- Back and hinge of a swinging 5 W LED lamp on a battery adaptor. 50,000 a year, dry rooms.
- Datum: x 0, y 0 at the lamp's middle; hinge axis at x 47.5, z 0; light leaves toward +z.
- Base barrels: radius 14.5, 19 apart. Left collar radius 12.8, 2.5 long; right bore radius 12.4. A post from the left and a 9 mm sleeve from the right meet on the axis between them.
- A 4 mm ball presses the right end with 12 N, 8.5 from the axis; hold in steps of 30°.
- Folded, it rests on a top at z 7.5, which falls from x 9 to z -0.3 at x 16, with a pad up to z 9.5, y ±18, x -30 to 18.5, that slopes down to x 27.5.
- Open 178.5°, it meets a left stop (radius 11.2 to 12.8, 65° below +x) and a right one (3.4 above the axis). 50 N at the tip, 88 mm out.
- Heat plate: 69.4 x 35.4, underside z 17.7, 3.5 W, about 80 °C.
- Front frame: screws at (±35, ±17.5); seam z 17.5 at the ends, 21.5 between x ±23.5.
- A plug of 7.8 x 4.5, on three 1.3 mm leads, must pass into the hinge.

50 N at 88 mm puts 4.4 N·m through the hinge beside a plate at 80 °C. I choose PA6-GF30, which stays stiff when warm, moulded as a tray that opens toward the light. Side slides form the fins and the drum's ends.

The drum is 18.6 mm wide, so it has 0.2 mm of play at each side. Its right end is a 2.4 mm web with seven conical dimples, 1.1 mm deep with 40° flanks. A rib inside the left end and an arc beyond the right end meet the two stops and share the load.

The walls are 1.6 mm. Four ribs carry the plate clear of the floor, and ten vents a side, 2.4 x 4.8 mm, open just below it. Fins 2 mm thick stand proud of the vents, so a hand doesn't cover them.

A window into the hollow drum passes the plug, and a fork beside it grips the leads.

CAD program (FreeCAD, mm):

```python
"""Head shell."""

import FreeCAD as App
import Part
from FreeCAD import Vector
from math import atan2, copysign, cos, degrees, radians, sin, sqrt, tan

RIB = 1.2
DRAFT = 0.5
PLAY = 0.2
TOP = 31.5
HINGE_Z = 24
STEP_TOP = -38.5
STEP_FOOT = -31.5
PAD_FRONT = -77.5
PAD_KNEE = -29
PAD_FOOT = -20
PAD_HALF = 18
BARREL_R = 14.5
BARREL_IN = 9.5
PINCH = 1
TILT, SWING = 28.5, 150  # how far the head has opened at its first hold after folded, and how much further it opens
DRUM_HALF = BARREL_IN - PLAY
DRUM_BORE = 12.9
DRUM_FACE = 12.5
JOURNAL_R = 12.3
COLLAR = 2.5
COLLAR_BORE = 11.2
SLEEVE_D = 9
DOG_BORE, DOG_LONG, STOP_FACE = 10.3, 8, 3.4
LEFT_STOP = -65
STOP_RIB_ARC = 12
NECK_R, NECK_RIB_Y = 2.5, 8
DIMPLES, DIMPLE_STEP, DIMPLE_R, DIMPLE_D, DIMPLE_DEEP, DIMPLE_FLANK = 7, 30, 8.5, 3.4, 1.1, 40  # greased, as are the journals
HINGE_X, HEAD_LONG, HEAD_HALF, CORNER, HEAD_WALL = 47.5, 40.5, 24, 5, 1.6
BACK, RECESS, TRAY, SEAM_LOW, SEAM_HIGH = TOP - HINGE_Z, 10, 11.8, 17.5, 21.5
BAY_X, FLANK_X, FLANK_Y, WAIST_OUT, WAIST_IN, WAIST_Y = 27, 23.5, 20, 15.5, 10, 14.5
NOTCH_OUT, NOTCH_IN, NOTCH_X = 14, 10, 37
FINS, FIN_PITCH, FIN_T, FIN_KNEE, SILL_Y = 11, 4.8, 2, 15, 22
FRAME_KNEE = 24.5
FRAME_TOP = 28
SCREW_X = 35
SCREW_Y = 17.5
PILOT_2 = 1.7
LENS_Z = 24.5
BOW = 0.3
REFLECTOR_H = 4.7
LED_BOARD_T = 0.8
BOND = 0.1
PLATE_T = 0.91
REFLECTOR_Z = LENS_Z - BOW - REFLECTOR_H
LED_BOARD_Z = REFLECTOR_Z - LED_BOARD_T
PLATE_Z = LED_BOARD_Z - BOND - PLATE_T
PLATE_RIB = (19, 14.5)
FORK_X = 28
FORK_Z = 10
FORK_PITCH = 2.6
WINDOW_X, WINDOW_WIDE = 33.5, 8.6  # passes the lamp's JST PHR-3 plug, 7.8 x 4.5
VENT_LOW, VENT_HIGH, VENT_WIDE = 12.2, 17, 2.4


def upright(x, y):
    """An upright plane through (x, y) that extrudes toward -y."""
    return App.Placement(Vector(x, y, 0), App.Rotation(Vector(1, 0, 0), 90))


def side(offset):
    """An upright plane at y = -offset that extrudes toward -y, the lamp's left."""
    return upright(0, -offset)


def level(z):
    return App.Placement(Vector(0, 0, z), App.Rotation())


def swung(plane, angle):
    """The plane turned about its own normal."""
    return plane * App.Placement(Vector(0, 0, 0), App.Rotation(Vector(0, 0, 1), angle))


ACROSS = side(-30)
DRUM = App.Placement(Vector(HINGE_X, 0, 0), App.Rotation())  # radius, and y
DRUM_END = upright(HINGE_X, DRUM_FACE)


def flat(points):
    """The face within a closed polygon."""
    return Part.Face(Part.makePolygon(points + points[:1]))


def bends(outline):
    """Each corner of an outline, with the inward normals of the edges before and after it."""
    points = [Vector(x, y, 0) for x, y in outline]
    if sum(a.cross(b).z for a, b in zip(points, points[1:] + points[:1])) < 0:
        points.reverse()
    normals = [Vector(0, 0, 1).cross(b - a).normalize() for a, b in zip(points, points[1:] + points[:1])]
    return list(zip(points, normals[-1:] + normals[:-1], normals))


def drafted(outline, depth, taper, radius):
    """A prism on XY whose walls lean in by taper; its rounded corners are cones."""
    lean, up = abs(depth) * tan(radians(taper)), Vector(0, 0, 1)
    foot, head, faces = [], [], []
    for point, before, after in bends(outline):
        mitre = (before + after) * (1 / (1 + before.dot(after)))
        if not radius:
            foot.append([point])
            head.append([point + mitre * lean + up * depth])
            continue
        bulge = copysign(radius, before.cross(after).z)  # negative in a hollow corner
        centre = point + mitre * bulge
        ways = (before, (before + after).normalize(), after)
        foot.append([centre - way * bulge for way in ways])
        head.append([centre - way * (bulge - lean) + up * depth for way in ways])
        radii = [radius, abs(bulge - lean)]
        if depth < 0:
            radii.reverse()
        start = before * -1 if bulge > 0 else after
        cone = Part.makeCone(radii[0], radii[1], abs(depth), centre + up * min(0, depth), up, degrees(before.getAngle(after)))
        faces.append(cone.rotated(centre, up, degrees(atan2(start.y, start.x))).Faces[0])
    for ring in (foot, head):
        edges = []
        for here, following in zip(ring, ring[1:] + ring[:1]):
            if radius:
                edges.append(Part.Arc(*here).toShape())
            edges.append(Part.makeLine(here[-1], following[0]))
        faces.append(Part.Face(Part.Wire(edges)))
    for i in range(len(foot)):
        faces.append(flat([foot[i - 1][-1], foot[i][0], head[i][0], head[i - 1][-1]]))
    return Part.makeSolid(Part.makeShell(faces))


def prism(plane, outline, depth, taper=0, radius=0):
    """Extrudes an outline, backward if depth is negative; its walls lean in by taper."""
    if taper:
        solid = drafted(outline, depth, taper, radius)
    else:
        solid = flat([Vector(x, y, 0) for x, y in outline]).extrude(Vector(0, 0, depth))
    solid.Placement = plane
    return solid


def rods(plane, places, d, depth, taper=0):
    base, long = Vector(0, 0, min(0, depth)), abs(depth)
    if taper:
        radii = [d / 2, d / 2 - long * tan(radians(taper))]
        if depth < 0:
            radii.reverse()
        rod = Part.makeCone(radii[0], radii[1], long, base)
    else:
        rod = Part.makeCylinder(d / 2, long, base)
    group = Part.makeCompound([rod.translated(Vector(x, y, 0)) for x, y in places])
    group.Placement = plane
    return group


def turned(plane, profile):
    """Revolves (radius, height) about the plane's y axis."""
    solid = flat([Vector(x, y, 0) for x, y in profile]).revolve(Vector(0, 0, 0), Vector(0, 1, 0), 360)
    solid.Placement = plane
    return solid


def span(x0, x1, y0, y1):
    return [(x0, y0), (x1, y0), (x1, y1), (x0, y1)]


def around(centre, wide, high):
    x, y = centre
    return span(x - wide / 2, x + wide / 2, y - high / 2, y + high / 2)


def sector(start, arc):
    """A wedge about the origin that reaches past the barrel."""
    return [(0, 0), *[(2 * BARREL_R * cos(radians(a)), 2 * BARREL_R * sin(radians(a))) for a in (start, start + arc)]]


def fourfold(quarter):
    """A whole outline from its corners in the first quadrant, given clockwise."""
    half = quarter + [(x, -y) for x, y in reversed(quarter)]
    return half + [(-x, -y) for x, y in half]


def inset(outline, by):
    corners = [point + (before + after) * (by / (1 + before.dot(after))) for point, before, after in bends(outline)]
    return [(corner.x, corner.y) for corner in corners]


CORNERS = [(HEAD_LONG - CORNER, HEAD_HALF), (HEAD_LONG, HEAD_HALF - CORNER)]
WAIST = [(WAIST_IN, WAIST_Y), (WAIST_OUT, FLANK_Y)]
OCTAGON = fourfold(CORNERS)
WAISTED = fourfold([*WAIST, (FLANK_X, FLANK_Y), (FLANK_X + HEAD_HALF - FLANK_Y, HEAD_HALF), *CORNERS, (HEAD_LONG, NOTCH_OUT), (NOTCH_X, NOTCH_IN)])
SCREWS = fourfold([(SCREW_X, SCREW_Y)])
SEAM_LINE = [(-50, SEAM_LOW), (-BAY_X, SEAM_LOW), (-FLANK_X, SEAM_HIGH), (FLANK_X, SEAM_HIGH), (BAY_X, SEAM_LOW), (50, SEAM_LOW)]
CHEEK_TOP, CHEEK_FOOT = HINGE_X + STEP_TOP + 0.4, HINGE_X + STEP_FOOT
UNDERSIDE = [(-50, BACK), (CHEEK_TOP, BACK), (CHEEK_FOOT, 0), (70, 0)]


def fin_bay():
    """What is taken from the head's left side round its fins, with a vent in each gap between them."""
    outside, top = side(HEAD_HALF + 1), FRAME_KNEE
    bay = prism(outside, span(-WAIST_OUT - 1, WAIST_OUT + 1, TRAY, top), WAIST_Y - HEAD_HALF - 1, DRAFT)
    for rise, floor, taper in ((1, SILL_Y, 0), (TRAY - BACK - PLAY, FLANK_Y, DRAFT)):
        bay = bay.fuse(prism(outside, [(-BAY_X, top), (-BAY_X, BACK + rise), (CHEEK_TOP + 0.4 * rise, BACK + rise),
                                       (CHEEK_FOOT + 0.4 * rise, rise), (BAY_X, rise), (BAY_X, top)],
                             floor - HEAD_HALF - 1, taper))
    bay = bay.cut(prism(level(0), WAISTED, FRAME_TOP))
    knee = prism(App.Placement(Vector(-BAY_X, 0, 0), App.Rotation(Vector(1, 1, 1), 120)),  # y, and z
                 [(-HEAD_HALF, FIN_KNEE), (1 - SILL_Y, SEAM_LOW + 1), (-HEAD_HALF - 3, SEAM_LOW + 1), (-HEAD_HALF - 3, FIN_KNEE)], 2 * BAY_X)
    for k in range(FINS):
        fin = prism(side(WAIST_Y - 1), around(((k - FINS // 2) * FIN_PITCH, SEAM_LOW / 2 - 0.4), FIN_T, SEAM_LOW + 1), 12, DRAFT, radius=0.5)
        bay = bay.cut(fin.cut(knee))
    vents = []
    for k in range(FINS - 1):
        x = (k + 1 - FINS / 2) * FIN_PITCH
        vents.append(prism(side(FLANK_Y + 0.5), span(x - VENT_WIDE / 2, x + VENT_WIDE / 2, VENT_LOW, VENT_HIGH), -FLANK_Y))
    return bay.fuse(Part.makeCompound(vents).cut(prism(level(0), inset(WAISTED, HEAD_WALL + 0.5), FRAME_TOP)))


def stop_dog():
    """An arc of the journal's rim that runs on into the right barrel, and meets its web when the head is fully open"""
    tip = DRUM_FACE + DOG_LONG
    open_end = swung(DRUM_END, TILT + SWING)
    rim = turned(DRUM, [(DOG_BORE, DRUM_FACE), (JOURNAL_R - 0.05, DRUM_FACE), (JOURNAL_R - 0.15, tip), (DOG_BORE + 0.1, tip)])
    return rim.common(prism(open_end, span(-4, BARREL_R, STOP_FACE, BARREL_R), -DOG_LONG, DRAFT))


def drum_ends():
    """What is taken from the head at the left and at the right of its drum"""
    clear, out, web, hole = BARREL_R + 0.4, HEAD_HALF + 1, DRUM_FACE - 2.4, SLEEVE_D / 2 + 0.4
    left = turned(DRUM, [(0, -out), (clear + 0.15, -out), (clear, -DRUM_HALF), (DRUM_BORE, -DRUM_HALF), (DRUM_BORE - 0.15, DRUM_HALF - 1.8),
                         (JOURNAL_R - 1.7, DRUM_HALF - 1.8), (JOURNAL_R - 1.75, web), (0, web)])
    # Rib that meets the left housing's stop
    rib_end = upright(HINGE_X, COLLAR + 2 * PLAY - BARREL_IN)
    rib = prism(rib_end, sector(LEFT_STOP + TILT + SWING, STOP_RIB_ARC), -2 * DRUM_HALF, -DRAFT)
    left = left.cut(rib.cut(rods(rib_end, [(0, 0)], 2 * (COLLAR_BORE - PLAY), -2 * DRUM_HALF, -DRAFT if False else DRAFT)))
    right = turned(DRUM, [(0, out), (clear + 0.15, out), (clear, DRUM_HALF), (JOURNAL_R, DRUM_HALF), (JOURNAL_R - 0.05, DRUM_FACE),
                          (hole, DRUM_FACE), (hole, web), (0, web)])
    angles = [radians(TILT + (k - 1) * DIMPLE_STEP) for k in range(DIMPLES)]
    dimples = rods(DRUM_END, [(DIMPLE_R * cos(a), DIMPLE_R * sin(a)) for a in angles], DIMPLE_D, DIMPLE_DEEP, 90 - DIMPLE_FLANK)
    return left, right.fuse(dimples).cut(stop_dog())


def back_recess():
    """The hollow in the head's back that takes the base's pad, and three vents beyond it"""
    rings = []
    for z, room, end in ((RECESS, 0.4, PAD_KNEE + 0.2), (-1, 0.6, PAD_FOOT + 2)):
        ring = [Vector(x, y, z) for x, y in span(HINGE_X + PAD_FRONT - room - 0.5, HINGE_X + end, -PAD_HALF - room, PAD_HALF + room)]
        rings.append(Part.makePolygon(ring + ring[:1]))
    recess = Part.makeLoft(rings, True, True)
    for y in (-6, 0, 6):
        recess = recess.fuse(prism(level(BACK - 1), around((4.8 - HEAD_LONG, y), 5.6, 2.2), 3.2, DRAFT))
    return recess


low, step, rim = BACK + HEAD_WALL, HINGE_X + PAD_FRONT - 1 - HEAD_WALL, level(SEAM_HIGH)
shell = (
    prism(level(0), inset(OCTAGON, -0.15), SEAM_HIGH, DRAFT, radius=1)
    .common(prism(ACROSS, UNDERSIDE + [(70, SEAM_LOW)] + SEAM_LINE[::-1], 60))
    .fuse(rods(swung(DRUM_END, 135), [(0, 0)], 2 * BARREL_R, DRUM_FACE + DRUM_HALF))  # seam buried in the head
    .fuse(stop_dog())
)
# Blend from the end wall into the drum
neck, x = side(-DRUM_HALF), HEAD_LONG - 0.05 + NECK_R
z = sqrt((BARREL_R - 0.05 + NECK_R) ** 2 - (HINGE_X - x) ** 2)
shell = shell.fuse(
    prism(neck, [(HEAD_LONG - 1, 0), (HINGE_X, 0), (x, z), (HEAD_LONG - 1, z)], 2 * DRUM_HALF)
    .cut(rods(neck, [(x, z)], 2 * NECK_R, 2 * DRUM_HALF))
)
bay = fin_bay()
for taken in (bay, bay.mirror(Vector(0, 0, 0), Vector(0, 1, 0)), *drum_ends(), back_recess()):
    shell = shell.cut(taken)

# Inside of the tray, a pocket in each end, and the leads' walled way into the drum, which the frame covers
inside = prism(rim, inset(WAISTED, HEAD_WALL), -SEAM_HIGH, DRAFT, radius=0.6)
for end in (-1, 1):
    inside = inside.fuse(prism(rim, around((end * (NOTCH_X + 1.1), 0), 2.2, 2 * NOTCH_IN - 1), -SEAM_HIGH, DRAFT, radius=0.5))
inside = (
    inside
    .common(prism(ACROSS, [(-50, FRAME_TOP), (-50, low), (step, low), (step, TRAY), (HINGE_X + PAD_KNEE + 0.9, TRAY),
                           (HINGE_X + PAD_FOOT + HEAD_WALL, HEAD_WALL), (50, HEAD_WALL), (50, FRAME_TOP)], 60))
    .cut(rods(ACROSS, [(HINGE_X, 0)], 2 * (BARREL_R + 0.5 + HEAD_WALL), 60))
    .cut(prism(level(SEAM_LOW), around((NOTCH_X, 0), RIB, WINDOW_WIDE + 2 * RIB), -SEAM_LOW, -DRAFT))
    .fuse(prism(rim, around((WINDOW_X, 0), 6, WINDOW_WIDE), HEAD_WALL - SEAM_HIGH, DRAFT, radius=0.5))
)
# Screw bosses tied to the corners, ribs from the drum to the tray, and ribs under the heat plate
for way in (-1, 1):
    inside = inside.cut(prism(level(PLATE_Z - 2), around((FORK_X - 0.5, way * NECK_RIB_Y), 18, RIB), 2 - PLATE_Z, -DRAFT))
for x, y in SCREWS:
    tie = App.Placement(Vector(x, y, SEAM_LOW), App.Rotation(Vector(0, 0, 1), degrees(atan2(y / SCREW_Y, x / SCREW_X))))
    inside = inside.cut(rods(tie, [(0, 0)], 4.4, -SEAM_LOW, -DRAFT))
    inside = inside.cut(prism(tie, span(0, 5, -RIB / 2, RIB / 2), -SEAM_LOW, -DRAFT))
for centre in fourfold([PLATE_RIB]):
    inside = inside.cut(prism(level(PLATE_Z), around(centre, RIB, 10), -PLATE_Z, -DRAFT))
# Fork that pinches the leads
inside = inside.cut(prism(level(FORK_Z + 2), around((FORK_X, 0), RIB, 4 * FORK_PITCH - PINCH), -FORK_Z - 2, -DRAFT))
for way in (-1, 0, 1):
    inside = inside.fuse(prism(level(FORK_Z - 1), around((FORK_X, way * FORK_PITCH), 2 * RIB, PINCH), 3, -DRAFT))

shell = shell.cut(inside).cut(rods(level(SEAM_LOW), SCREWS, PILOT_2, -6.4))

result = shell.removeSplitter()
Part.show(result)
```
